Please design the panel that closes the left side of a benchtop centrifuge's case. It covers wiring, carries no machine load, and must resist a hand pushing on it.

Take x right and y back from the rotor axis, z up from the bench. The panel lies against x −275.5. There it meets the base plate's edge (z 13 to 21, M4 threads at z 17) and the deck's flange (top z 290, M4 threads at z 275). Both rows have screws at y −250, 0 and 250.

At the back it must also hold the back plate, whose inner face is at y 297.5, with one 4.2 mm tapping screw at x −253, z 53. The deck's rear flange comes down to z 246 there. The front edge, at y −304, is hidden by a cover. An M4 earth stud goes through at y 268, z 80. No air is needed on this side. Indoor use, wiped clean; 2,500 a year.

With no machine load, 1.5 mm DC01 sheet is enough: six screws hold it along top and bottom, and a bend stiffens its rear edge. It is laser-cut, bent once and powder-coated. A circle of 12 mm round the earth hole is masked on the inner face, because the coat insulates and the earth stud's washer and nut must clamp on bare steel.

The bend makes a flange that lies against the back plate. It runs from z 24 to z 242, so it clears the base plate by 3 mm and the deck's rear flange by 4 mm. It reaches 8 mm past the corner screw, whose 3.2 mm hole lets the 4.2 mm tapping screw cut its own thread.

The side screws and the earth stud pass through 4.5 mm holes, which allow for small errors between base and deck. The side stays plain, as no air has to pass.

CAD program (CadQuery, mm):

```python
"""Left panel."""

import math

import cadquery as cq

AFT = (0, 1, 0)
EAST = (1, 0, 0)
BASE_Z = 13
BASE_T = 8
FLOOR = BASE_Z + BASE_T
CASE_X0 = -275.5
CASE_FRONT = -304
CASE_BACK = 297.5
SKIN = 1.5
DECK_Z = 290
DECK_REAR = 44
SIDE_SCREWS = [(y, z) for y in (-250, 0, 250) for z in (BASE_Z + BASE_T / 2, 275)]
CORNER_SCREWS = [(-253, 53), (430, 53)]
SIDE_EARTH = (268, 80)


def flange(start, end, out, way, t, height):
    """A right-angled bend of inside radius t and its leg. It leaves the sheet's outer face between start and end, toward out, and turns toward way."""
    start, end, out, way = (cq.Vector(*v) for v in (start, end, out, way))
    normal = out.cross(way)
    s = math.sqrt(0.5)
    return (
        cq.Workplane(cq.Plane(origin=start, xDir=out, normal=normal))
        .moveTo(0, 0)
        .threePointArc((2 * t * s, 2 * t * (1 - s)), (2 * t, 2 * t))
        .lineTo(2 * t, height)
        .lineTo(t, height)
        .lineTo(t, 2 * t)
        .threePointArc((t * s, t * (2 - s)), (0, t))
        .close()
        .extrude((end - start).dot(normal))
    )


def side_panel(x, inward, corner):
    """A flat side with a flange for the back plate; x is its outer face."""
    y1 = CASE_BACK - 2 * SKIN
    side = (
        cq.Workplane("YZ", origin=(x, 0, 0))
        .polyline([(CASE_FRONT, BASE_Z), (y1, BASE_Z), (y1, DECK_Z), (CASE_FRONT, DECK_Z)])
        .close()
        .pushPoints(SIDE_SCREWS + [SIDE_EARTH])
        .circle(2.25)
        .extrude(SKIN * inward[0])
    )
    leg = flange((x, y1, FLOOR + 3), (x, y1, DECK_Z - DECK_REAR - 4), AFT, inward, SKIN, abs(corner[0] - x) + 8)
    screw = cq.Workplane("XZ", origin=(0, CASE_BACK, 0)).pushPoints([corner]).circle(3.2 / 2).extrude(SKIN)
    return side.union(leg.cut(screw))


result = side_panel(CASE_X0 - SKIN, EAST, CORNER_SCREWS[0])
```
